A flat seal is needed between the body of a twin-cylinder air actuator and each of its two end covers. Positions are (x, z) in mm from the middle of the end face's lower edge.

- It seals two 18 mm bores at (±15, 16) and two 3.2 mm air passages at (±23, 28), at up to 1 MPa and from each other.
- The far cover has two air grooves, 3 wide, crossing between the bores at z 23 and z 11. Each leads to one bore, from a 3.4 mm air way that lies past the middle, by 3.5 at z 23 and by 2.5 at z 11. They carry different pressures. The same cover's air ways for the passages are 3.4 mm too, at (±21, 28).
- The port cover has a groove, 3 wide, from each passage to the bore beside it, so at that end these two needn't be sealed from each other.
- M4 screws hold the covers, at (±25.5, 4.5) in both, (±11, 31) in the port cover and (±10.5, 29.5) in the far cover.
- The seal lies in a recess 1.2 deep that follows its outline with 0.4 of room. The covers close metal to metal.
- A 17.6 mm piston, its edge chamfered by 1 mm, comes 0.5 mm into the seal at the port cover at the end of its stroke and mustn't touch it.
- Fitters shouldn't be able to put it in wrongly.
- 80,000 a year; mineral grease, dry air.

Nitrile suits the grease, and a flat shape can be cut from 1.5 mm sheet on a steel-rule die, the cheapest tool for 80,000 a year. In the 1.2 mm recess it is squeezed by 0.3 mm, a fifth.

The outline is two rings joined by a bridge, with an ear round each passage. The ring holes are 19.2 mm, which leaves 0.8 mm round the piston's full diameter, and 1.3 mm round the chamfered end that comes into the seal, before the rubber spreads. The spread takes 0.3 mm and the room in the recess 0.4 mm, so 0.6 mm is left. The land round the outside is 2.5 mm, and 2.3 mm past the bridge's windows; the narrowest land, between each passage hole and its ring hole and beside the far cover's upper screws, is 1.8 mm. The passage holes are 5.5 mm, so they also tolerate some offset: they stand at x ±22.5, between the body's passages and the far cover's air ways, and the rubber covers 0.4 mm of the air ways' edge, 0.7 mm once it has spread, and 1.1 mm if it also lies 0.4 mm to one side. That still leaves 2.3 of their 3.4 mm open.

Rubber keeps its volume when squeezed, and the broad bridge has nowhere to go. It therefore gets a 4 mm hole in the middle and a 3.4 mm wide window at each crossing, z 23 and z 11. The rubber between the windows keeps the two pressures apart.

Left and right are mirror images, so the gasket fits either face up and at both ends.

Plain rings clear the far cover's upper screws by only 0.1 mm. The rubber spreads by 0.3 mm and can lie 0.4 mm to one side, so the threads would rub its edge. The outline is therefore cut back to 2.8 mm from the centres of these two screws, (±10.5, 29.5). Past the screw's own 2 mm and the rubber's 0.7 mm, that leaves 0.1 mm clear.

The model, in CadQuery:

```python
"""Cover gasket. The same either face up, and at either end.

Drawn flat, from the middle of the end face's lower edge: the face's z is y here, and the thickness is along z.
"""

import math

import cadquery as cq

BORE_X = 15
BORE_Z = 16
GROOVE_ZS = (23, 11)
PORT_Z = 28
TRANSFER_X, TRANSFER_D = 22.5, 5.5  # the gasket's hole at the end of each passage
CHANNEL_W = 3
WAY_D = 3.4
DROP_XS = (3.5, 5.5)
OUTLETS = ((DROP_XS[0], GROOVE_ZS[0]), (-2.5, GROOVE_ZS[1]))  # at two heights, so that the crossings pass each other
RUBBER_T = 1.5
GASKET_HOLE_D, GASKET_LAND, SPREAD_HOLE_D = 19.2, 2.5, 4
FAR_UPPER_SCREW, SCREW_ROOM_D = (10.5, 29.5), 5.6  # keeps the spread rubber off the M4 threads
SIDES = (-1, 1)


def both_sides(x, z):
    return [(side * x, z) for side in SIDES]


BORES = both_sides(BORE_X, BORE_Z)


def gasket_blank(play=0):
    """Two rings, a bridge over the crossings, and an ear round each passage."""
    land = GASKET_LAND + play
    blank = cq.Workplane("XY").pushPoints(BORES).circle(GASKET_HOLE_D / 2 + land).extrude(RUBBER_T)
    bridge = (
        cq.Workplane("XY")
        .center(0, sum(GROOVE_ZS) / 2)
        .rect(2 * BORE_X, GROOVE_ZS[0] - GROOVE_ZS[1] + CHANNEL_W + 2 * land)
        .extrude(RUBBER_T)
    )
    blank = blank.union(bridge)
    ear_d = TRANSFER_D + 2 * land
    for (bore_x, bore_z), (x, z) in zip(BORES, both_sides(TRANSFER_X, PORT_Z)):
        dx, dz = x - bore_x, z - bore_z
        ear = (
            cq.Workplane("XY")
            .center((x + bore_x) / 2, (z + bore_z) / 2)
            .slot2D(math.hypot(dx, dz) + ear_d, ear_d, math.degrees(math.atan2(dz, dx)))
            .extrude(RUBBER_T)
        )
        blank = blank.union(ear)
    return blank


gasket = (
    gasket_blank()
    # Room for the far cover's upper screws
    .pushPoints(both_sides(*FAR_UPPER_SCREW))
    .circle(SCREW_ROOM_D / 2)
    .cutThruAll()
    .pushPoints(BORES)
    .circle(GASKET_HOLE_D / 2)
    .cutThruAll()
    .pushPoints(both_sides(TRANSFER_X, PORT_Z))
    .circle(TRANSFER_D / 2)
    .cutThruAll()
    # Room for the bridge to spread into: a hole, and a window under each crossing of the far cover
    .pushPoints([(0, sum(GROOVE_ZS) / 2)])
    .circle(SPREAD_HOLE_D / 2)
    .cutThruAll()
)
for x, z in OUTLETS:
    gasket = gasket.pushPoints([(0, z)]).slot2D(2 * abs(x) + WAY_D, WAY_D).cutThruAll()

result = gasket
```
